- Top shelf in the rear housing of a pipetting robot. A cable chain lies on it and follows a moving arm.
- Datum: x from machine centre, y rearward from the front panel, z from the bench. Shelf top: z = 798.
- Side frames: inner faces x = ±640, 4.5 mm holes at y = 600 and 735, z = 785.
- Rear wall: front face y = 763, 4.5 mm holes at x = ±150, z = 785.
- Front covers: their flanges lie on the shelf, with M4 screws from above at y = 513, x = ±150, ±275, ±610. The covers' rear face is at y = 501.5.
- Chain: fixed by M4 screws at (-52, 654) and (-38, 654); its moving run slides along y = 530.
- Eight 2 mm tubes rise at (-95, 654), two leads at (-520, 735), each bundle in a 20 mm grommet.
- Bulkheads below reach z = 795.5.
- Load: chain and contents, 10 N; front covers, 25 N.
- 300 a year.

A chain that slides needs a flat top with nothing in its lane, and the shelf must span 1,280 mm between the frames. I make it a tray of 2 mm steel, laser-cut and bent, with a 20 mm lip down each side.

The lips give the stiffness. With front and rear lips the section has about 8,400 mm⁴, against 174 for the flat sheet. Its own 59 N, the chain's 10 N and the covers' 25 N then sag it by 5 x 94 x 1,280³ / (384 x 210,000 x 8,400), about 1.5 mm, before counting the rear wall's help. The bulkheads stand only 0.5 mm below the sheet, so on this sum it settles on them. At x = ±190 each would then carry about 21 N, which upright 1.5 mm steel bears easily, so the touch does no harm.

The side and rear lips also take the fixing screws. An M4 thread in 2 mm sheet would have fewer than three turns, so all M4 holes are 5.4 mm, for clinch nuts. Those in the top are pressed in from below, which keeps the chain's lane clear.

The lips stop short of each other at the corners, so they bend without tearing. Two 20 mm holes take the grommets for tubes and leads.

CAD program (CadQuery, mm):

```python
"""Chain shelf."""

import cadquery as cq

SIDES = (-1, 1)
CLINCH = {3: 4.2, 4: 5.4, 6: 8.7}  # holes for self-clinching nuts
INNER = 640
SKIN = 1.5
HOUSE_Y, REAR_Y = 500, 763
CHAIN_SHELF = (HOUSE_Y + SKIN, 798)
SHELF_T = 2
SHELF_LIP = 20
SHELF_DROP = 13
SHELF_Y = (600, 735)
DUCT_D = 20
DUCT = (-520, 735)
BEZEL_X = (-150, 150)
STRIP_SCREWS, DOOR_TOP_SCREWS = [[(x, HOUSE_Y + 13) for x in xs] for xs in (BEZEL_X, (275, 610))]
LEDGE_SCREWS = STRIP_SCREWS + [(s * x, y) for x, y in DOOR_TOP_SCREWS for s in SIDES]
CHAIN_AT = (-60, 654)
TUBE_DUCT = (-95, 654)
CHAIN_HOLES = [(8, 0), (22, 0)]


def block(plane, axis, left, right, low, top, radius, span):
    """A bar along the axis, with its two long top edges rounded."""
    return (
        cq.Workplane(plane)
        .workplane(offset=span[0])
        .center((left + right) / 2, (low + top) / 2)
        .rect(right - left, top - low)
        .extrude(span[1] - span[0])
        .faces(">Z")
        .edges("|" + axis)
        .fillet(radius)
    )


def bent(plane, axis, left, right, low, top, t, span):
    """Sheet bent down at both sides, with an inside radius of one thickness."""
    outside = block(plane, axis, left, right, low, top, 2 * t, span)
    inside = block(plane, axis, left + t, right - t, low, top - t, t, span)
    return outside.cut(inside)


def shelf(front, top):
    """A tray with four lips, screwed between the side frames and to the rear wall."""
    low, z = top - SHELF_LIP, top - SHELF_DROP
    tray = bent("YZ", "X", front, REAR_Y, low, top, SHELF_T, (6 - INNER, INNER - 6)).union(
        bent("XZ", "Y", -INNER, INNER, low, top, SHELF_T, (8 - REAR_Y, -front - 8))
    )
    side_holes = (
        cq.Workplane("YZ")
        .pushPoints([(y, z) for y in SHELF_Y])
        .circle(CLINCH[4] / 2)
        .extrude(INNER, both=True)
    )
    rear_holes = (
        cq.Workplane("XZ", origin=(0, REAR_Y, 0))
        .pushPoints([(x, z) for x in BEZEL_X])
        .circle(CLINCH[4] / 2)
        .extrude(SHELF_T)
    )
    return tray.cut(side_holes).cut(rear_holes)


def top_holes(d, points):
    return (
        cq.Workplane("XY", origin=(0, 0, CHAIN_SHELF[1]))
        .pushPoints(points)
        .circle(d / 2)
        .extrude(-SHELF_T)
    )


chain_screws = [(x + CHAIN_AT[0], y + CHAIN_AT[1]) for x, y in CHAIN_HOLES]

result = (
    shelf(*CHAIN_SHELF)
    .cut(top_holes(CLINCH[4], chain_screws + LEDGE_SCREWS))
    .cut(top_holes(DUCT_D, [DUCT, TUBE_DUCT]))
)
```
